This plate closes the top of a folding propeller on a toy quadcopter and keeps two blades on their pins. Four per aircraft make 800,000 a year.

Take the rotor axis as z, with the heights of the arm below:
- The hub's centre boss ends at z = 20.9. One 1.4 mm screw goes down into it, head 2.7 mm across and 1.15 mm high.
- Two 2.8 mm pins at x = ±6.6 end at z = 21.8 and need support at their tips.
- The blades' eyes, 6.6 mm across, turn on the pins just under z = 20.9.
- Each blade has a raised root up to z = 21.6, which starts 3.85 mm from its pin. It must swing freely, then stop against your plate about 110° from straight, either way.
- Folded, the propeller passes under a shell face at z = 23.2.

At 8,000 rpm each blade pulls outward with about 11 N, shared between the pin's two ends.

The blades' roots settle the outline. A slot shape 7.4 mm wide and 20.6 mm long has end radii of 3.7 mm centred on the pins, so a raised root 3.85 mm out passes with 0.15 mm to spare. When the blade has swung far enough, the root meets the straight side and stops.

The plate is 2 mm thick and ends at z = 22.9, 0.3 mm under the shell. The screw's head therefore has to sink flush, and 0.85 mm of plastic stays beneath it. Blind seats, 2.9 mm wide and 1 mm deep, take the pin tips and hold them against the blades' pull, with 2.25 mm of material outside each.

Injection moulded ABS gives seats, screw hole and recess in one straight draw. The sides have 1 degree of draft and the top edge a 0.3 mm chamfer.

The part in CadQuery (millimetres):

```python
"""Hub plate."""

import cadquery as cq

DRAFT = 1.0
GAP = 0.1
LEAD_IN = 0.3
SCREW_HEAD_H = 1.15
CLEAR_R = 0.8
HEAD_R = 1.55
GATE_MARK_R = 0.8
CAP_PLATE_Z = 20.9
HUB_TOP = 22.9
HUB_L = 20.6
HUB_W = 7.4
PIVOT_X = 6.6
PIVOT_R = 1.4


def pair(x, y):
    return [(x, y), (-x, y)]


plate = (
    cq.Workplane("XY", origin=(0, 0, CAP_PLATE_Z))
    .slot2D(HUB_L, HUB_W)
    .extrude(HUB_TOP - CAP_PLATE_Z, taper=DRAFT)
    .faces(">Z")
    .edges()
    .chamfer(0.3)
)
plate = (
    plate.faces("<Z")
    .workplane(origin=(0, 0, 0))
    .pushPoints(pair(PIVOT_X, 0))
    .circle(PIVOT_R + GAP / 2)
    .cutBlind(-1)
    .faces("<Z")
    .edges(cq.selectors.RadiusNthSelector(0))
    .chamfer(LEAD_IN - GAP)
)
plate = (
    plate.faces(">Z")
    .workplane(origin=(0, 0, 0))
    .moveTo(0, 0)
    .circle(HEAD_R + 0.15)
    .cutBlind(-SCREW_HEAD_H, taper=3)
    .moveTo(0, 0)
    .hole(2 * CLEAR_R)
    .moveTo(PIVOT_X + 0.6, 0)
    .circle(GATE_MARK_R)
    .cutBlind(-0.15, taper=30)
)

result = plate
```
